This part forms the rear bin of a pull-out debris tray in a floor sweeper. Debris comes up a throat in front of it at 3.8 m/s, is turned rearward above the brim, and must stay in.

Interfaces, with z from the floor and y from the machine's nose:
- a fixed steel plate below, top at z 103, from y 406 to y 470; the tray slides sideways over it
- a fixed upright wall behind, face at y 470
- the throat must stay open ahead of y 406
- the front bin's brim is at z 145, and both bins should fill alike
- tray end plates 562 mm apart, up to z 184, under a ceiling at z 190

At least 1.2 L is wanted. Contents are wet grit and the odd bolt. Yearly need: 300.

The space is a long slot, so the bin is a long channel: one strip of 1 mm stainless with three flat faces and two bends, laser cut, folded and TIG welded between the end plates. Stainless matters because the underside rubs on the plate at every emptying and soon loses its powder coat.

The floor runs 0.2 mm above the plate, so the tray is carried along its length but still slides. The front face stands at y 406, flush with the throat, and ends at z 145 to match the front bin. The rear face goes up to z 184, since debris arrives moving rearward and would jump a low wall. It stands 1 mm clear of the fixed wall behind.

Inside, 61 mm x 41 mm x 562 mm gives 1.4 L up to the brim, against the 1.2 L asked for.

CAD program (CadQuery, mm):

```python
"""Tray shelf. The rear bin, which slides on the fixed plate below it (ROLLER_HOOD: y of its front edge, z of its underside)."""

import cadquery as cq

THIN = 3
MEDIUM = 5
SWEEP_HALF = 280
ROLLER_HOOD = (406, 100)
TRAY_BRIM = 145
TRAY_TOP = 184
TRAY_SHEET = 1
TRAY_REAR = 469
TRAY_PLAY = 0.2
BEND = 1.5  # inside radius

SWEEP_SIDE = SWEEP_HALF + MEDIUM
TRAY_FLOOR, TRAY_X = ROLLER_HOOD[1] + THIN + TRAY_PLAY, (-SWEEP_HALF + 3, SWEEP_SIDE)
line = [(ROLLER_HOOD[0], TRAY_BRIM), (ROLLER_HOOD[0], TRAY_FLOOR), (TRAY_REAR, TRAY_FLOOR), (TRAY_REAR, TRAY_TOP)]
inner = [
    (TRAY_REAR - TRAY_SHEET, TRAY_TOP),
    (TRAY_REAR - TRAY_SHEET, TRAY_FLOOR + TRAY_SHEET),
    (ROLLER_HOOD[0] + TRAY_SHEET, TRAY_FLOOR + TRAY_SHEET),
    (ROLLER_HOOD[0] + TRAY_SHEET, TRAY_BRIM),
]

sheet = (
    cq.Workplane("YZ")
    .workplane(offset=TRAY_X[0])
    .polyline(line + inner)
    .close()
    .extrude(TRAY_X[1] - TRAY_X[0])
)

# the bends, inside and outside
sheet = (
    sheet.edges("|X")
    .filter(lambda e: abs(e.Center().z - TRAY_FLOOR - TRAY_SHEET) < 0.01)
    .fillet(BEND)
)
sheet = sheet.edges("|X").edges("<Z").fillet(BEND + TRAY_SHEET)

result = sheet
```
